This cap closes the back of an air cylinder and carries its rear mounting; 1,500 are needed a year. Taking the barrel's end as datum, it must centre and seal in a 40 mm bore (45 mm outside, 1.5 mm lead-in) with a 36 x 2 O-ring. It also holds a snap-in stop ring, 31.9 mm across with a 24 mm bore and 5.5 mm high, whose 33.4 x 1.4 mm bead lies at its foot. The ring's face must stand 8.5 mm inside the barrel and 2.5 mm proud of any metal. The piston's M10 stud, with a nut 18.5 mm over corners, reaches 2.5 mm behind the datum, and 2 mm more in a blow. Four M6 tie rods on a 42 mm square enter 11 mm and pull 5.4 kN each; M6 mounting screws come from behind on the same axes and need 6 mm of thread. A G1/4 port to ISO 1179-1 feeds up to 10 bar, 15 at proof. There is room for 62 mm square.

Everything meets in one block, so I machine it from 6061-T6 square bar and anodise it black; casting would need a die that 1,500 a year won't repay.

The thickness is 23 mm. That carries the port's 21 mm spot face, and an M6 thread tapped right through gives the tie rod its 11 mm and leaves 12 mm for the mounting screw. The body is 55 mm square.

A 39.9 mm spigot, 6 mm long, centres the barrel. Its O-ring groove is 36.8 mm across, which squeezes the 2 mm cord by a fifth, and it starts 1.8 mm from the datum, past the barrel's lead-in. The stop ring sits in a 32 mm recess, 3 mm deep, with a 33.5 mm undercut for the bead.

The 24 mm pocket clears the nut and goes 12.5 mm behind the datum. The port's 11.8 mm drill breaks into its side, so no cross-drilling is needed, and 10.5 mm of solid wall remains behind the pocket's middle.

The model, in CadQuery:

```python
"""Rear cap."""

import cadquery as cq

BORE = 40
EDGE = 0.3
ROOT = 0.4  # radius in turned corners
SQUEEZE, GROOVE_RATIO = 0.2, 1.35  # O-rings: share of the cord that is squeezed, groove width over cord
CAP_W, CAP_T, CAP_R, CAP_EDGE = 55, 23, 4, 0.4
TIE_PITCH = 42
SPIGOT_D, SPIGOT_L, SPIGOT_EDGE = BORE - 0.1, 6, 0.5
CAP_CORD = 2
CAP_GROOVE_D, CAP_GROOVE_W = BORE - 2 * CAP_CORD * (1 - SQUEEZE), CAP_CORD * GROOVE_RATIO
CAP_GROOVE_Z = -4.5
POCKET_D, POCKET_Z = 24, 12.5  # air pocket round the piston nut
RECESS_D, RECESS_L, UNDERCUT_D, UNDERCUT_W = 32, 3, 33.5, 1.5  # seat of the stop ring
RECESS_Z = RECESS_L - SPIGOT_L
PORT_D = 13.157
PORT_DRILL = 11.8
PORT_Z, SPOT_D, SPOT_L = CAP_T / 2, 21, 0.5  # spot face for the fitting's seal
PORT_THREAD_L, PORT_DRILL_L = SPOT_L + 12, 17.2  # 12 of full thread; the drill opens into the pocket
TIE_THREAD = 6


def ring(inside, outside, start, length):
    """A plain ring along Z: the shape of a groove."""
    return cq.Workplane("XY", origin=(0, 0, start)).circle(outside / 2).circle(inside / 2).extrude(length)


def rim(part, d, z):
    """The round edges of that diameter at that height."""
    return part.edges("%CIRCLE").filter(
        lambda e: abs(2 * e.radius() - d) < 0.001 and abs(e.Center().z - z) < 0.001
    )


def make_cap_body():
    """Block, spigot, seat of the stop ring, air pocket and port."""
    cap = (
        cq.Workplane("XY")
        .box(CAP_W, CAP_W, CAP_T, centered=(True, True, False))
        .edges("|Z").fillet(CAP_R)
        .faces("|Z").edges().chamfer(CAP_EDGE)
    )
    cap = cap.union(cq.Workplane("XY").circle(SPIGOT_D / 2).extrude(-SPIGOT_L))
    cap = rim(cap, SPIGOT_D, -SPIGOT_L).chamfer(SPIGOT_EDGE)
    cap = rim(cap, SPIGOT_D, 0).fillet(ROOT)
    cap = cap.cut(ring(CAP_GROOVE_D, BORE, CAP_GROOVE_Z, CAP_GROOVE_W))
    cap = (
        cap.faces("<Z").workplane(origin=(0, 0, -SPIGOT_L))
        .cboreHole(POCKET_D, RECESS_D, RECESS_L, SPIGOT_L + POCKET_Z)
    )
    cap = cap.cut(ring(POCKET_D, UNDERCUT_D, RECESS_Z, -UNDERCUT_W))
    cap = rim(cap, RECESS_D, -SPIGOT_L).chamfer(EDGE)
    port = (  # port, by depth
        cq.Workplane(cq.Plane(origin=(0, CAP_W / 2, PORT_Z), xDir=(1, 0, 0), normal=(0, 0, -1)))
        .polyline([
            (0, 0), (SPOT_D / 2, 0), (SPOT_D / 2, SPOT_L), (PORT_D / 2 + EDGE, SPOT_L), (PORT_D / 2, SPOT_L + EDGE),
            (PORT_D / 2, PORT_THREAD_L), (PORT_DRILL / 2, PORT_THREAD_L), (PORT_DRILL / 2, PORT_DRILL_L), (0, PORT_DRILL_L),
        ])
        .close()
        .revolve(360, (0, 0, 0), (0, 1, 0))
    )
    return cap.cut(port)


cap = make_cap_body()
for z, direction in (0, -1), (CAP_T, 1):  # M6 right through: tie rods inside, mounting screws outside
    face = cq.Plane(origin=(0, 0, z), xDir=(1, 0, 0), normal=(0, 0, direction))
    cap = (
        cap.copyWorkplane(cq.Workplane(face))
        .rarray(TIE_PITCH, TIE_PITCH, 2, 2)
        .cskHole(TIE_THREAD, TIE_THREAD + 2 * EDGE, 90, CAP_T)
    )

result = cap
```
